- Joins a landing leg to the underside of a drone's arm.
- Datum: the arm tube's axis, at the leg's centre.
- Arm: aluminium tube, 50 mm outside, not to be drilled here.
- Leg: 25 mm tube, square to the arm, its end 30 mm below the datum. A 4.2 mm cross hole runs parallel to the arm, 52 mm below the datum.
- An upper clamp half, 34 mm wide, covers the top of the arm. Its M4 screws come down 10 mm to each side along the arm and 31 mm to each side across it, and reach 9 mm below the datum.
- Along the arm, 58 mm are free on each side.
- Hard landing: 440 N upward and 45 N m of bending where the leg enters.
- Wet chemicals, vibration.
- 400 a year.

With no holes allowed in the arm, this has to be the lower half of a split clamp with a socket for the leg. I mill it in one piece from 6061-T6.

The saddle is 34 mm wide, like the upper half, and stops 0.5 mm short of the arm's axis so that the screws squeeze the tube before the halves meet. Four M4 threads, 9.5 mm deep, take the screws. At 2 kN each, with friction of 0.15, the clamp resists about 60 N m about the arm, which a test should confirm.

The boss is 33 mm across, with a 25.2 mm bore 38 mm deep. Its floor lies 5 mm under the arm and stops the leg's end, so landing force goes straight up and the M4 cross bolt only keeps the leg in. At 45 N m the 3.9 mm wall sees about 19 MPa. A lead-in helps the leg enter.

The part in CadQuery (millimetres):

```python
"""Leg socket, drawn upside down: the origin is on the arm's axis, and z points down toward the leg."""

import cadquery as cq

ARM_D = 50
BLEND_R = 8.5
LEAD_IN = 0.5
CLAMP_HALF = 36.5
CLAMP_SCREW_Y = 31
CLAMP_GAP = 1
BOLT_HOLE = 4.2
LEG_BORE = 25.2
CLAMP_FLAT = 30
LEG_CLAMP_W = 34
LEG_CLAMP_SCREWS = (-10, 10)
BOSS_D = 33
LEG_SOCKET_END = 68
LEG_BOLT_Z = -52
PITCH = {3: 0.5, 4: 0.7, 5: 0.8, 6: 1}
THREAD = {3: 9, 4: 9.5}  # depth of blind threads


def tapped(points, z, m, depth):
    """Blind threads, drilled two pitches deeper."""
    start = cq.Workplane("XY", origin=(0, 0, z)).pushPoints(points)
    thread = start.circle(m / 2).extrude(depth)
    drill = start.circle((m - PITCH[m]) / 2).extrude(depth + 2 * PITCH[m])
    return thread.union(drill)


def half_clamp(width):
    """Half of a split clamp, above the tube's axis."""
    side = [(CLAMP_HALF, CLAMP_GAP / 2), (CLAMP_HALF, 14), (BOSS_D / 2 + BLEND_R, CLAMP_FLAT)]
    return (
        cq.Workplane("YZ")
        .polyline(side + [(-y, z) for y, z in side[::-1]])
        .close()
        .extrude(width / 2, both=True)
        .faces(">Y or <Y")
        .edges(">Z")
        .fillet(6)
        .cut(cq.Workplane("YZ").circle(ARM_D / 2).extrude(width, both=True))
    )


def clamp_screws(xs):
    return [(x, s * CLAMP_SCREW_Y) for x in xs for s in (-1, 1)]


def socket_clamp(end, seat):
    """A half clamp with a socket for a 25 mm tube, square to the arm."""
    boss = cq.Workplane("XY", origin=(0, 0, CLAMP_FLAT)).circle(BOSS_D / 2).extrude(end - CLAMP_FLAT)
    bore = cq.Workplane("XY", origin=(0, 0, seat)).circle(LEG_BORE / 2).extrude(end - seat)
    return (
        half_clamp(LEG_CLAMP_W)
        .union(boss)
        .cut(bore)
        .faces(">Z")
        .edges(cq.selectors.RadiusNthSelector(0))
        .chamfer(LEAD_IN)
    )


bolt = cq.Workplane("YZ", origin=(0, 0, -LEG_BOLT_Z)).circle(BOLT_HOLE / 2).extrude(20, both=True)

result = (
    socket_clamp(LEG_SOCKET_END, CLAMP_FLAT)
    .cut(tapped(clamp_screws(LEG_CLAMP_SCREWS), CLAMP_GAP / 2, 4, THREAD[4]))
    .cut(bolt)
)
```
